The middle of three telescoping members in a server rail. Shut, x runs back from the rack flange, y inward from the outer member's back, z from the centre line (mm).

- Outer member: x 2 to 506. Travel 240; the inner member goes 260 further.
- Balls of 2.5 at y 7.2: outer rows z ±16.61, inner rows z ±10.51.
- Passes between post and chassis, y 1.7 to 11.7.
- Travel stop: outer member's lance, rear face x 245.3, y 1.55 to 2.76, z −2.65.
- Stop when shut: a rivet in the outer member, x 501, z 0; its 6.5 mm head, y 3.69 to 4.49, meets the web's rear end.
- Stop for the inner member's pawls (y 8.1 to 10.4): x 32 to 46, underside z 6.2.
- Catch: pivot x 481, z −2.3; its finger crosses the web at x 456 to 465, z −2 to 8; a 3 mm peg 9.5 ahead limits it.
- Guide: four 2.5 pegs, x 21.2 and 27.2, z ±6.35.
- Stop for the inner balls' retainer: a 3 mm rivet, x 349, z 2, flush with the web's outer face.
- Loads: 50 Nm upright, 300 N lengthwise.
- Dry indoor air; 100,000 a year.

Both pairs of ball rows share one plane, so each flange runs over the inner balls, folds back on itself and runs under the outer ones. The fold comes within 0.3 mm of the chassis, and the web lies at y 3, 1.3 mm inside the post's edge.

The material is 1.21 mm S355, zinc plated. I estimate 110 MPa under the 50 Nm, to be tested. A progressive die coins the grooves, 1.28 mm in radius, while the strip is open, and folds it afterwards. Inside bends are 0.97 mm.

At 500 mm long, 276 mm stays in the outer member at full travel.

The stops are cut from the same sheet. A fin bent up from the web stands in the pawls' way, and a lance near the rear end meets the outer member's. A window lets the catch's finger through, and a slot round its peg ends the swing.

The part in CadQuery (millimetres):

```python
"""Middle member."""

import cadquery as cq
from math import atan2, cos, degrees, radians, sin, tan

UP = cq.Vector(0, 0, 1)
SIDES = (1, -1)
T, HARD_R = 1.21, 0.97  # the three members are of harder strip
PLAY = 0.1
RUN = 0.2
PIN_Y = -5.85
HOLE_SPAN = 465.1
CHASSIS_W, MIDDLE_Y, ROW_Y, CREST_Z = 430, 3, 7.2, 19.1
CHASSIS_Y = PIN_Y + (HOLE_SPAN - CHASSIS_W) / 2
GROOVE = 1.28
FLANK = 30
LAND = 0.2
LIP = 1.25
SLOPE, FOLD = cq.Vector(cos(radians(FLANK)), -sin(radians(FLANK))), (180 + 2 * FLANK) / 3
APEX, GROOVE_CUT, FOLD_CUT = (GROOVE + T / 2) / SLOPE.x, (GROOVE + T / 2) * tan(radians(FLANK)), (HARD_R + T / 2) * tan(radians(FOLD / 2))
KNEE = cq.Vector(0, APEX) + SLOPE * (GROOVE_CUT + LAND + FOLD_CUT)
HAIRPIN = KNEE + cq.Vector(cos(radians(FOLD - FLANK)), sin(radians(FOLD - FLANK))) * (2 * FOLD_CUT + LAND)
OUTER_ROW = cq.Vector(ROW_Y, CREST_Z - T - GROOVE)
INNER_ROW = OUTER_ROW - cq.Vector(0, 2 * HAIRPIN.y)
FRONT = 18
OUTER_END = 506
MIDDLE_END = 518
INNER_END = 477
INNER_TRAVEL = 260
MIDDLE_FACE, INNER_FACE = MIDDLE_Y + T, CHASSIS_Y - T
STOP_X, STOP_Z, FIN_RELIEF = (32, 46), 6.2, 1.6
CATCH_AT = cq.Vector(481, 0, -2.3)
CATCH_SWING = 9
CATCH_PEG = cq.Vector(-9.5, -0.3)
CATCH_PEG_D = 3
GUIDE_PEGS_X, GUIDE_PEG_Z = (21.2, 27.2), 6.35  # two under each rib, which carries the chassis while it is fed in
LARGE = (3, 4.5)
MEDIUM = (2.5, 4)
SHOULDER = 4
RIVET_HEAD = 6.5

LANCE_L, LANCE_H, LANCE_Z = 10, 1.55, -2.65
MIDDLE_LANCE_X = (485.3, 495.8)
CAGE_STOP = (INNER_END - INNER_TRAVEL / 2 + SHOULDER / 2, 2)
MIDDLE_STOP_X = OUTER_END - 5


def bent(xs, radius, corners):
    """Bent sheet, by the corners of its middle plane; a corner's third number is its own inside radius."""
    points = [cq.Vector(*c[:2]) for c in corners]
    ways = [(b - a).normalized() for a, b in zip(points, points[1:])]
    faces = {1: [], -1: []}
    for corner, point, a, b in zip(corners, points, ways[:1] + ways, ways + ways[-1:]):
        mitre, turn = UP.cross(a + b) * (T / 2 / (1 + a.dot(b))), a.cross(b).z
        for s in SIDES:
            r = (*corner, radius)[2] + T * (s * turn < 0) if abs(turn) > 1e-6 else 0
            faces[s].append((point + mitre * s, r))
    outline = faces[1] + faces[-1][::-1]

    sheet = cq.Workplane("YZ", origin=(xs[0], 0, 0)).moveTo(outline[0][0].x, outline[0][0].y)
    for (before, _), (point, r), (after, _) in zip(outline, outline[1:], outline[2:] + outline[:1]):
        back, onward = (before - point).normalized(), (after - point).normalized()
        cut = r / tan(back.getAngle(onward) / 2)
        start, end = point + back * cut, point + onward * cut
        sheet = sheet.lineTo(start.x, start.y)
        if r:
            sheet = sheet.tangentArcPoint((end.x, end.y), relative=False)
    return sheet.close().extrude(xs[1] - xs[0])


def rivet_holes(body, places, size):
    """Countersunk holes through the web, from its outer face."""
    outer_face = cq.Workplane("XZ", origin=(0, MIDDLE_Y, 0))
    return body.copyWorkplane(outer_face).pushPoints(places).cskHole(size[0] + PLAY, size[1], 90)


web, notch = MIDDLE_Y + T / 2, RIVET_HEAD / 2 + RUN

# Channel with its raceways
over = (ROW_Y, INNER_ROW.y + APEX, GROOVE)
under = (ROW_Y, OUTER_ROW.y - APEX, GROOVE)
lip = (ROW_Y - SLOPE.x * (GROOVE_CUT + LIP), under[1] - SLOPE.y * (GROOVE_CUT + LIP))
hairpin = [(p.x, p.y) for p in (INNER_ROW + KNEE, INNER_ROW + HAIRPIN, OUTER_ROW + cq.Vector(KNEE.x, -KNEE.y))]
half = [(web, over[1] - (ROW_Y - web) * tan(radians(FLANK))), over, *hairpin, under, lip]
member = bent((FRONT, MIDDLE_END), HARD_R, half[::-1] + [(y, -z, *r) for y, z, *r in half])

# Stop fin, bent out of the web
fin_z, tip = STOP_Z + T / 2, INNER_FACE - 0.3
root, flat = fin_z + T / 2 + HARD_R, tip - web + HARD_R
relief = (
    cq.Workplane("XZ", origin=(sum(STOP_X) / 2, MIDDLE_FACE, root - (flat + FIN_RELIEF) / 2))
    .rect(STOP_X[1] - STOP_X[0] + 2 * FIN_RELIEF, flat + FIN_RELIEF)
    .extrude(T)
    .edges("|Y")
    .fillet(0.7)
)
fin = bent(STOP_X, HARD_R, [(web, root + 1), (web, fin_z), (tip, fin_z)])
member = member.cut(relief).union(fin)

# window for the catch's finger
window = (
    cq.Workplane("XZ", origin=(CATCH_AT.x, MIDDLE_FACE, CATCH_AT.z))
    .polyline([(-15.5, 0), (-15.5, 6.5), (-21.5, 10.6), (-25.5, 10.6), (-25.5, 3.5), (-18.5, 0)])
    .close()
    .extrude(T)
    .edges("|Y")
    .fillet(1)
)

# Slot for the catch's peg; ends its swing
swing = radians(CATCH_SWING)
locked = cq.Vector(
    CATCH_PEG.x * cos(swing) - CATCH_PEG.y * sin(swing),
    CATCH_PEG.x * sin(swing) + CATCH_PEG.y * cos(swing) + RUN,
)
middle, travel = (CATCH_PEG + locked) * 0.5, locked - CATCH_PEG
slot_w = CATCH_PEG_D + 2 * RUN
slot = (
    cq.Workplane("XZ", origin=(CATCH_AT.x, MIDDLE_FACE, CATCH_AT.z))
    .moveTo(middle.x, middle.y)
    .slot2D(travel.Length + slot_w, slot_w, degrees(atan2(travel.y, travel.x)))
    .extrude(T)
)
member = member.cut(window).cut(slot)

# ends on the stop rivet
notch_x = MIDDLE_STOP_X - RIVET_HEAD / 2
end_notch = (
    cq.Workplane("XZ", origin=((notch_x + MIDDLE_END) / 2, MIDDLE_FACE, 0))
    .rect(MIDDLE_END - notch_x, 2 * notch)
    .extrude(T)
    .edges("|Y and <X")
    .fillet(2)
)
member = member.cut(end_notch)

# Lance: a tab cut on three sides and stepped up
lance_root = LANCE_Z - LANCE_L / 2
lance_tip = LANCE_Z + LANCE_L / 2 - LANCE_H * tan(radians(22.5))
lance_gap = cq.Workplane("XY", origin=(sum(MIDDLE_LANCE_X) / 2, web, LANCE_Z)).box(MIDDLE_LANCE_X[1] - MIDDLE_LANCE_X[0], T, LANCE_L)
tab = bent(
    MIDDLE_LANCE_X,
    0.1,
    [(web, lance_root - 1), (web, lance_root), (web - LANCE_H, lance_root + LANCE_H), (web - LANCE_H, lance_tip)],
)
member = member.cut(lance_gap).union(tab)

member = rivet_holes(member, [(CATCH_AT.x, CATCH_AT.z), CAGE_STOP], LARGE)
member = rivet_holes(member, [(x, s * GUIDE_PEG_Z) for x in GUIDE_PEGS_X for s in SIDES], MEDIUM)

result = member
```
